Below a manipulator's swivel sits a disc-shaped brake, 104 mm across and 44 mm high, with the gripper hanging around it. Two side walls per machine carry that load past the brake, 24 a year.

Datum: the swivel axis and the top of the steel plate that the brake stands on. That plate measures 150 mm across the pair of walls and 120 mm along them. A second steel plate, 175 mm square, lies above with its underside at 55 mm. Eight M12 threaded holes go through it on a 140 mm circle, for screws from above. Four of them lie by the walls: 64.7 mm from the axis across the pair, and 26.8 mm to each side of the middle along it. The plate also has a 100.3 mm bore round the axis, and a 10.2 mm dowel hole 70 mm from the axis, beside the middle of one wall.

The brake goes in and out horizontally, between the walls, and its air line leaves the same way.

Up to 6 kN hang on the pair. When the crane brakes, the swinging load adds a tilting moment of up to 0.6 kN m.

An open cage of two parallel plates lets the brake slide out without unwelding anything, and keeps its air port free. Each wall is 8 mm S355, laser-cut and MAG welded top and bottom.

The height is the full 55 mm between the plates. The inner faces stand 54 mm from the axis, 2 mm clear of the brake. At 110 mm long the wall leaves 5 mm at each end of the lower plate for the weld to turn the corners. The lower weld is laid from the outside and the ends only, as a bead inside would stand in the brake's way. The wall's sides narrow to about 100 mm at mid-height.

Tension is slight: 6,000 / (2 x 8 x 100) = 4 MPa. Along the walls, the tilting moment bends them with 600,000 / (2 x 8 x 100² / 6) = 23 MPa. The thickness serves the welds and stiffness more than strength. For the lower weld, a 5 mm fillet on the outside alone won't do. The pull reaches 6,000 / (2 x 110) + 600,000 / (2 x 110² / 6) = 176 N/mm at the wall's end, acts 5 mm beside the bead, and could bend its 3.5 mm throat open with 176 x 5 / (3.5² / 6) = 430 MPa. So the wall's lower edge is bevelled on the outside, 7 mm at 45°, which leaves 1 mm to stand on. It is welded through its full 8 mm, and the root ground flush inside before the upper plate goes on. Both walls are alike, and one is turned round to bring its bevel outside. That weld sees 6,000 / (2 x 8 x 110) + 600,000 / (2 x 8 x 110² / 6) = 22 MPa.

Plain upper edges would cover 3.3 mm of four M12 holes in the upper plate, so a tap couldn't run out and the weld would flow in. So each wall has two notches in its upper edge, 20 mm wide and 10 mm deep with 5 mm corners, centred 26.8 mm to each side of its middle, and the upper weld lies only beyond them, toward the wall's ends, on both faces. Between them it would run into the dowel hole and over the edge of the bore. Inside, a 5 mm bead up there still clears the brake by 6 mm. At each end the bead runs on round the wall from face to face, 18 + 8 + 18 = 44 mm in all, as a fillet shorter than 30 mm shouldn't be counted on to carry load. With 18 mm of bead on each face at each end, and a modulus of 9,900 mm³ for each wall, the upper weld sees 6,000 / (8 x 3.5 x 18) + 600,000 / (2 x 9,900) = 42 MPa. The wall itself, beyond the notches, has a modulus of 10,100 mm³, and bends with 600,000 / (2 x 10,100) = 30 MPa.

The model, in CadQuery:

```python
"""Cage cheek, one side wall, drawn flat: x runs along the wall from its middle, y up from the lower plate, and z outward through the thickness."""

import cadquery as cq

TOOL_Z = 2020
GRIP_Z = 1302
POST_L = 633
CAGE_T = 15
CAGE_TOP = TOOL_Z - GRIP_Z
CHEEK_H = CAGE_TOP - 2 * CAGE_T - POST_L
NOTCH_W, NOTCH_DEPTH, NOTCH_X = 20, 10, 26.8  # clear the M12 holes in the upper plate
BEVEL = 7  # for the lower weld, on the outside


def make_cage_cheek():
    cheek = (
        cq.Workplane("XY")
        .polyline([(-55, 0), (55, 0), (50, CHEEK_H / 2), (55, CHEEK_H), (-55, CHEEK_H), (-50, CHEEK_H / 2)])
        .close()
        .extrude(8)
        .edges("|Z and (not <Y) and (not >Y)")
        .fillet(30)
        .faces(">Z")
        .edges("<Y")
        .chamfer(BEVEL)
    )
    notches = (
        cq.Workplane("XY")
        .pushPoints([(-NOTCH_X, CHEEK_H), (NOTCH_X, CHEEK_H)])
        .rect(NOTCH_W, 2 * NOTCH_DEPTH)  # its upper half lies above the wall
        .extrude(8)
        .edges("|Z")
        .fillet(5)
    )
    return cheek.cut(notches)


result = make_cage_cheek()
```
